- Corner piece that joins two hollow blocks at a right angle, to form the ankle stop of a toy robot's leg.
- Datum: the corner edge where the two joint planes meet.
- Blocks: 16 mm square outside. One lies inboard of the corner with its axis level, the other below with its axis upright. Both axes are 8 mm from the datum edge, and each mouth is 0.1 mm from its joint plane.
- Sockets: 13.6 mm square, 9.4 mm deep, parallel for the first 2.8 mm, then slightly tapered. The corners are slit for 4.5 mm from the mouth, so that the sides can spring. In the middle stands a pin boss, 8.4 mm across, up to 2.9 mm from the mouth; the end of a pin in it comes to 2 mm from the mouth.
- Load: when the robot leans, the lower block is pushed up with 7 N, 15 mm outboard of the inboard block's mouth.
- A child assembles it by hand. It is in plain view.
- 100,000 a year.

Two sockets at a right angle ask for two plugs on the short sides of a triangular piece. The sides are 16 mm long and the piece is 16 mm thick, flush with the blocks.

Each plug is a hollow square, 13.5 mm wide and 4 mm long. Its hollow, 11 mm wide, clears the boss and the pin. It slides in with 0.1 mm of play, and eight crush ribs, two on each side, bite the socket by 0.1 mm. That lets moulded parts vary a little and still hold. How firmly they hold under the 7 N push, about 0.1 N m at the upper joint, is to be tested.

A solid wedge would sink at its faces, so it is hollow, with 1.2 mm walls, and open on one side. A rib stands behind each plug, where the load enters the wall. It is 0.8 mm wide at its foot, two thirds of the wall. At 1.4 mm it would be thicker than the wall itself, and its foot could leave a sink mark on the closed side.

The slanting face carries a raised panel of 14 × 18 mm, 0.3 mm high, which makes that wall 1.5 mm thick. A panel 1.2 mm high would make it 2.4 mm, twice the rest, and the face would sink in plain view. The piece is moulded in ABS: the core forms the hollow, and slides form the two plugs and the slanting face.

The model, in FreeCAD:

```python
"""Ankle wedge. Its square corner on the Z axis, which lies level; a plug toward each of -X (inboard) and -Y (down), and open toward +Z."""

import FreeCAD as App
import Part
from FreeCAD import Vector
from math import radians, sqrt, tan

DRAFT = 0.6
RIB, RIB_BITE, RIB_PLAY = 0.4, 0.1, 0.1  # crush ribs hold what a hand pushes together: half their width, what each gives, and the play beside them
LEAD = 0.3  # lead-in chamfer
BLOCK = 16
BLOCK_SOCKET = 13.6
BLOCK_PLUG_L = 4
BLOCK_PLUG_WALL = 1.2
WEDGE_WALL, WEDGE_LAND, WEDGE_PAD, WEDGE_PAD_T, WEDGE_PAD_TAPER = 1.2, 1, (14, 18), 0.3, 46  # the panel is low, so that the face doesn't sink
WEDGE_RIB_W, WEDGE_RIB_H, WEDGE_RIB_SUNK = 0.8, 2, 1  # a rib behind each plug, at its foot two thirds of the wall
SIDES = (1, -1)


def polygon(*points):
    corners = [Vector(x, y, 0) for x, y in points]
    return Part.makePolygon(corners + corners[:1])


def rect(x0, x1, y0, y1, inset=0):
    x0, x1, y0, y1 = x0 + inset, x1 - inset, y0 + inset, y1 - inset
    return polygon((x0, y0), (x1, y0), (x1, y1), (x0, y1))


def square(size, inset=0):
    return rect(-size / 2, size / 2, -size / 2, size / 2, inset)


def rounded_rect(width, depth, radius, inset=0):
    """The corner arcs keep their centres at every inset."""
    x, y = width / 2 - radius, depth / 2 - radius
    centres = [(x, y), (-x, y), (-x, -y), (x, -y)]
    arcs = [Part.makeCircle(radius - inset, Vector(cx, cy, 0), Vector(0, 0, 1), 90 * i, 90 * (i + 1)) for i, (cx, cy) in enumerate(centres)]
    lines = [Part.makeLine(a.Vertexes[-1].Point, b.Vertexes[0].Point) for a, b in zip(arcs, arcs[1:] + arcs[:1])]
    return Part.Wire([edge for pair in zip(arcs, lines) for edge in pair])


def drafted(outline, z0, z1, angle=DRAFT):
    """The outline, a function of its inset, stands on z0, and narrows by the draft toward z1."""
    foot, end = outline(0), outline(abs(z1 - z0) * tan(radians(angle)))
    return Part.makeLoft([foot.translated(Vector(0, 0, z0)), end.translated(Vector(0, 0, z1))], True, True)


def chamfer_top(shape, size):
    top = shape.BoundBox.ZMax
    return shape.makeChamfer(size, [e for e in shape.Edges if e.CenterOfMass.z > top - 0.01])


def plug_ribs(width, depth, length):
    """Two crush ribs on each side of a plug for an opening of that width and depth; they stand on z = 0."""
    x, y = (size / 2 + RIB_BITE - RIB for size in (width, depth))
    foot = Part.Face(polygon((RIB, 0), (0, RIB), (-RIB, 0), (0, -RIB)))
    rib = chamfer_top(foot.extrude(Vector(0, 0, length - LEAD)), RIB / 2)
    return [rib.translated(Vector(sx * across, sy * along, 0)) for across, along in ((x, y / 2), (x / 2, y)) for sx in SIDES for sy in SIDES]


def block_plug():
    """The hollow square plug that enters a block; it stands on z = 0."""
    size = BLOCK_SOCKET - RIB_PLAY
    plug = chamfer_top(Part.makeBox(size, size, BLOCK_PLUG_L, Vector(-size / 2, -size / 2, 0)), LEAD)
    plug = plug.multiFuse(plug_ribs(BLOCK_SOCKET, BLOCK_SOCKET, BLOCK_PLUG_L)).removeSplitter()
    return plug.cut(drafted(lambda inset: square(BLOCK_SOCKET - 2 * BLOCK_PLUG_WALL, inset), BLOCK_PLUG_L, 0))


def wedge_room():
    inner = BLOCK + WEDGE_LAND - WEDGE_WALL * (1 + sqrt(2))

    def room(inset):
        low, high = WEDGE_WALL + inset, inner - inset * (1 + sqrt(2))
        return polygon((low, low), (high, low), (low, high))

    along, across = (0, WEDGE_WALL + WEDGE_RIB_H), ((BLOCK - WEDGE_RIB_W) / 2, (BLOCK + WEDGE_RIB_W) / 2)
    body = drafted(room, BLOCK / 2, WEDGE_WALL - BLOCK / 2)
    for sides in ((*along, *across), (*across, *along)):
        body = body.cut(drafted(lambda inset: rect(*sides, inset), -BLOCK / 2, BLOCK / 2 - WEDGE_RIB_SUNK))
    return body


profile = polygon((0, 0), (BLOCK, 0), (BLOCK, WEDGE_LAND), (WEDGE_LAND, BLOCK), (0, BLOCK))
wedge = Part.Face(profile.translated(Vector(0, 0, -BLOCK / 2))).extrude(Vector(0, 0, BLOCK))

pad = drafted(lambda inset: rounded_rect(*WEDGE_PAD, 2 * WEDGE_PAD_T, inset), 0, WEDGE_PAD_T, WEDGE_PAD_TAPER)
slope = App.Placement(
    Vector((BLOCK + WEDGE_LAND) / 2, (BLOCK + WEDGE_LAND) / 2, 0),
    App.Rotation(Vector(0, 0, 1), Vector(1, -1, 0), Vector(1, 1, 0), "ZXY"),
)
wedge = wedge.fuse(pad.transformed(slope.toMatrix())).removeSplitter()
wedge = wedge.cut(wedge_room())

plug = block_plug()
inboard = App.Placement(Vector(0, BLOCK / 2, 0), App.Rotation(Vector(0, 1, 0), -90))
down = App.Placement(Vector(BLOCK / 2, 0, 0), App.Rotation(Vector(1, 0, 0), 90))
wedge = wedge.multiFuse([plug.transformed(place.toMatrix()) for place in (inboard, down)])

result = wedge.removeSplitter()
Part.show(result)
```
